Viewers should see the flywheel of our robot turn, and nobody should be able to touch it. We need the lid for its drum, one a year.

Datum is the plane of the post tops, on the flywheel's axis. Eight posts with M4 threads stand evenly at radius 137, the first pointing rearwards. The drum's wall is a thin rolled sleeve, 290 mm outside and 1.5 mm thick. It ends 3 mm above datum and needs the lid to keep it round. One cable tie ties the wall down at radius 139, 3 degrees clockwise of the front left post as seen from above, and has to pass through.

The flywheel's hub and web turn 6 mm below datum, its rim 8 mm below. Someone may lean on the lid with 120 N, in the middle at worst.

It has to be clear and must not shatter under a hand, so it is polycarbonate. One disc is simply routed from sheet.

Stiffness sets the thickness. Taken as a plate resting on its posts at radius 137, 5 mm of polycarbonate sinks about 4 mm under 120 N in the middle, and there are 6. At 4 mm thick it would sink 4 x (5/4)³ = 7.8 mm and touch the web.

The edge has a step. The inner part is 286.6 mm in diameter and drops 3 mm into the wall, with 0.2 mm of play all round, and so keeps the sleeve round. A 2 mm rim reaches out to 290 mm and covers the wall's end. Eight 4.5 mm holes take the post screws. A ninth of the same size lets the cable tie through, with 3 mm of material left to the nearest screw hole.

CAD program (CadQuery, mm):

```python
"""Drum lid, drawn upside down: +X points rearwards, the outer face is z = 0, and the plane of the post tops is z = 5."""

import math
import cadquery as cq

CLEAR = {2: 2.4, 2.5: 2.9, 3: 3.4, 4: 4.5, 5: 5.5, 6: 6.6, 8: 8.4}
DRUM_D = 290
DRUM_WALL = 1.5
DISC_EDGE = 2
LID_T = 5
DRUM_POSTS, DRUM_POST_R, DRUM_TIE_R, DRUM_TIE_ANGLE = 8, 137, 139, 222


def polar(r, angle):
    return r * math.cos(math.radians(angle)), r * math.sin(math.radians(angle))


thickness = LID_T
tie_angle = -DRUM_TIE_ANGLE

result = (
    cq.Workplane("XY")
    .circle(DRUM_D / 2)
    .extrude(DISC_EDGE)
    .faces(">Z")
    .workplane()
    .circle(DRUM_D / 2 - DRUM_WALL - 0.2)
    .extrude(thickness - DISC_EDGE)
    .faces(">Z")
    .workplane()
    .polarArray(DRUM_POST_R, 0, 360, DRUM_POSTS)
    .hole(CLEAR[4])
    .pushPoints([polar(DRUM_TIE_R, tie_angle)])
    .hole(CLEAR[4])
)
```
